- Job: tie together the two upright cheeks of a welded base that carries a take-out robot on top of a moulding press.
- Neighbours: the cheeks are 12 mm steel plates, 460 mm long at the foot, with inner faces 156 mm apart. They stand on a flat foot plate. A saddle plate lies on them, its underside 380 mm above the foot.
- Place: one piece 200 mm either side of the foot's middle, square to the cheeks.
- Load: the robot's forward drive pushes the top of the base sideways with up to 1.35 kN, to and fro in every cycle. Two pieces share it. The push can act up to 2.1 m from the foot's middle, measured along the cheeks, so it also twists the base about the upright.
- Indoors, painted with the base.
- 120 a year.

The sideways push tries to lean both cheeks over together. Alone they would resist only by bending across their 12 mm thickness. A flat plate that fills the space between them turns that into shear in its own plane, which is far stiffer.

So I make it 156 x 380 mm, to meet both cheeks and the foot along whole edges for welding. I use 12 mm S235, the cheeks' own thickness, so that the upright welds join equal plates.

A 90 mm hole sits in the middle. At that height 156 - 90 = 66 mm of width is left. Half of the push is 675 N. The twist adds at most 1350 x 2100 / 400 = 7088 N, if the two plates, 400 mm apart, take all of it. Together that gives 7763 / (66 x 12) = 9.8 MPa of shear. Strength is no issue; the plate is there for stiffness.

The outline and the hole are one laser cut from plate, with nothing to bend or machine.

The part in CadQuery (millimetres):

```python
"""Base web, drawn lying flat: x runs from cheek to cheek, y up from the foot, z through the thickness."""

import cadquery as cq

CHEEK_T, CHEEK_H, CHEEK_GAP = 12, 380, 156
WEB_HOLE = 90

result = (
    cq.Workplane("XY", origin=(0, CHEEK_H / 2, 0))
    .rect(CHEEK_GAP, CHEEK_H)
    .circle(WEB_HOLE / 2)
    .extrude(CHEEK_T)
)
```
